Operators of a palletizing cell read and tap a teach pendant that hangs on a mast. Please design its holder. It sits on the mast's top, 1,150 mm above the floor: the end of a 45 × 90 mm aluminium profile with two M8 threads, 22.5 mm each side of the middle along the 90 mm side. The outer thread also takes a signal lamp's foot, 40 mm across.

The pendant is 231 × 300 × 50 mm, weighs 1.6 kg and should lean 25° toward the operator, beyond the mast. Its back has keyholes for four M6 shoulder screws, on 130 mm down the slope by 216 mm across; the upper two sit 58 mm below its upper edge. Its stop button sits 24 mm below the upper edge, 105 mm off the centreline, and gets slapped: take 300 N. It must lift off by hand. Forty a year.

The slap on the button sets the width. A narrow arm would let the pendant tip 105 mm off centre, so the sloping leg spreads to 250 mm and stands right under the button. The four screws thread into it, 40 and 170 mm down the slope.

It is one piece of 5 mm S235, laser-cut and bent once by 25°. The neck is 90 mm wide. The slap twists it with 300 × 0.105 = 31.5 N m, which gives 3 × 31,500 / (90 × 5²) = 42 MPa.

The flat leg runs 21 mm past the mast before it bends. That keeps the pendant clear of the lamp's foot, also while it is slid up 10 mm to unhook. Two windows of 140 × 70 mm take out 0.77 kg and leave strips along the screws. The strip above each window is 36 mm wide and works hardest: the button lies 60 mm outside the neck, so the slap bends the strip with 300 × 60 = 18,000 N mm, which gives 6 × 18,000 / (36 × 5²) = 120 MPa. S235 yields at 235 MPa. The bracket is tumbled and powder-coated.

CAD program (CadQuery, mm):

```python
"""Pendant bracket."""

import cadquery as cq

PROFILE = 45
PENDANT_TILT = 25
BRACKET = (90, 200, 5)
CRADLE, PENDANT_PEGS = (250, 4), ((40, 170), (-108, 108))    # width and start of the bracket's sloping leg; four shoulder screws in it
CLEAR = {3: 3.4, 4: 4.5, 5: 5.5, 6: 6.6, 8: 9, 10: 11}

BRACKET_BEND, BRACKET_RADIUS = PROFILE + 21, 5
BRACKET_WINDOWS = [(110, y, 140, 70) for y in (-57, 57)]


def cradle():
    """The sloping leg, flat, with x = 0 where the bend ends. It reaches under the pendant's stop button."""
    (neck, leg, t), (width, start) = BRACKET, CRADLE
    plate = (
        cq.Workplane("XY", origin=(start, 0, 0))
        .box(leg - start, width, t, centered=(False, True, False))
        .edges("|Z").fillet(12)
    )
    plate = plate.union(cq.Workplane("XY").box(start, neck, t, centered=(False, True, False)))
    for x, y, w, h in BRACKET_WINDOWS:
        window = (
            cq.Workplane("XY", origin=(x, y, 0))
            .box(w, h, 3 * t)
            .edges("|Z").fillet(6)
        )
        plate = plate.cut(window)
    return (
        plate.faces(">Z").workplane(origin=(0, 0, t))
        .pushPoints([(x, y) for x in PENDANT_PEGS[0] for y in PENDANT_PEGS[1]])
        .hole(6)
    )


width, _, t = BRACKET
bracket = (
    cq.Workplane("XY", origin=(-PROFILE, 0, 0))
    .box(PROFILE + BRACKET_BEND, width, t, centered=(False, True, False))
    .faces(">Z").workplane(origin=(0, 0, t))
    .pushPoints([(-PROFILE / 2, 0), (PROFILE / 2, 0)])
    .hole(CLEAR[8])
)
bend = (
    cq.Workplane("YZ", origin=(BRACKET_BEND, 0, 0))
    .moveTo(0, t / 2)
    .rect(width, t)
    .revolve(PENDANT_TILT, (0, -BRACKET_RADIUS, 0), (1, -BRACKET_RADIUS, 0))
)
slope = (
    cradle()
    .translate((BRACKET_BEND, 0, 0))
    .rotate((BRACKET_BEND, 0, -BRACKET_RADIUS), (BRACKET_BEND, 1, -BRACKET_RADIUS), PENDANT_TILT)
)

result = bracket.union(bend).union(slope)
```
